Four of these stand between the two decks of a classroom robot and hold them 50 mm apart; that makes 4,000 a year. Each deck is 3 mm thick with a 3.4 mm hole on the post's axis. An M3 x 10 screw comes through it from outside, at both ends. The upper screws are undone for every repair.

The rear pair stands between a battery and a gearbox, which leaves 6 mm from the post's axis on either side. The front pair can be struck by things that poke in between the decks: take 50 N sideways at mid-height. Dry rooms, many hands.

A plain round post can be turned from bright bar without milling. I choose 6 mm free-cutting steel, which leaves 3 mm free on each side at the rear and 1.5 mm of wall round an M3 thread. Steel threads also stand repeated undoing.

Held at its ends, the post sees 50 x 50 / 4 = 625 N mm in a collision. Over 21.2 mm³ that is 29 MPa, a small part of what the steel bears.

The screws reach 7 mm past the deck, so the thread is 8 mm deep, in a hole drilled to 11 mm for the tap's lead. The two holes leave 28 mm of solid bar between them. Ends are faced to 50 mm and chamfered 0.3 mm, and zinc plating keeps rust off.

The part in OpenSCAD (millimetres):

```openscad
// Post.

$fn = 96;

post_l = 50;
post_d = 6;
post_chamfer = 0.3;
post_drill = 11;  // depths of the M3 holes
post_thread = 8;
m3 = 3;
m3_core = 2.5;
eps = 0.01;

// Rod along z, chamfered at both ends
module rod(d, l, c) {
    rotate_extrude()
        polygon([
            [0, 0],
            [d / 2 - c, 0],
            [d / 2, c],
            [d / 2, l - c],
            [d / 2 - c, l],
            [0, l]
        ]);
}

// Goes down from z = 0
module hole(d, depth) {
    translate([0, 0, -depth])
        cylinder(d = d, h = depth + eps);
}

module m3_hole() {
    hole(m3_core, post_drill);
    hole(m3, post_thread);
}

difference() {
    rod(post_d, post_l, post_chamfer);
    translate([0, 0, post_l]) m3_hole();
    mirror([0, 0, 1]) m3_hole();
}
```
